Each end of a machine's sheet-metal hood needs a wall that closes it, yet lets a moving platform run out through it.

- Datum: the hood's lower front corner; y runs rearward, z up.
- The hood's skins measure 750 mm deep and 590 mm high outside, with outside radii of 100 mm at the front top and 20 mm at the rear top. The wall covers their ends. At the end that takes the strut, the skin in front of y 400 is a lifting door, 1.5 mm clear of the wall.
- The platform with its fittings passes at y 188 to 576 and z 129 to 159. Leave at least 25 mm on each side so that a finger is not trapped.
- The hood is lowered from above while the platform stands in the opening.
- Two 30 mm wide lugs at the foot, centred at y 140 and 660, tie the wall to the deck.
- A 40 mm wide lining of 1.5 mm sheet, folded to 5 mm inside radii, is welded behind the opening's edge from z 80 up, flush with it.
- One wall also carries a gas strut's 350 N at y 345, z 520, through a separate spreader plate.
- Indoors, visible. 100 a year.

The wall is a flat piece of 1.5 mm DC01, laser-cut and powder coated. Its outline follows the outer faces of the skins, so it covers their edges and can be welded from inside. It is not welded to the door, which has to lift; at that end the weld stops at y 400.

The notch runs from y 163 to 601, which is the platform's width plus 25 mm on each side. It is open at the foot, because a closed window could not be lowered over a platform that is already in place. Its top is at z 205, 46 mm above the highest fitting, and its corners have 5 mm radii, to match the lining.

That leaves legs 163 and 149 mm wide, enough for the lugs, and 385 mm of unbroken sheet above the notch to tie them together. The strut's plate sits in that upper part. The opening still admits a hand, so the wall is no guard by itself; the site has to fence the platform's path.

CAD program (build123d, mm):

```python
"""Hood end. y runs rearward from the hood's front face; z = 0 is the hood's top, 590 above its lower front corner."""

from build123d import *

DEPTH = 750
DECK_Z = 890
ROOF_Z = 1480
SHEET = 1.5
TROUGH_Y = (163, 601)
HOOD_H = ROOF_Z - DECK_Z
HOOD_R = 100
HOOD_REAR_R = 20
NOTCH_H = 205
NOTCH_R = 5


def rounded(plane, corners):
    """A sketch through corners (u, v) or (u, v, radius)."""
    if sum(a[0] * b[1] - a[1] * b[0] for a, b in zip(corners, corners[1:] + corners[:1])) < 0:
        corners = corners[::-1]
    with BuildSketch(plane) as outline:
        Polygon(*[c[:2] for c in corners], align=None)
        for u, v, radius in (c for c in corners if len(c) == 3):
            fillet(outline.vertices().sort_by_distance((u, v, 0))[0], radius)
    return outline.sketch


def hood_wall(inset, opening, height):
    """The hood's cross-section, less an opening from the deck up."""
    front, rear, foot = inset, DEPTH - inset, -HOOD_H
    return rounded(Plane.YZ, [(front, foot), (front, -inset, HOOD_R - inset), (rear, -inset, HOOD_REAR_R - inset), (rear, foot),
                              (opening[1], foot), (opening[1], foot + height, NOTCH_R), (opening[0], foot + height, NOTCH_R), (opening[0], foot)])


with BuildPart() as end:
    extrude(hood_wall(0, TROUGH_Y, NOTCH_H), SHEET)

result = end.part
```
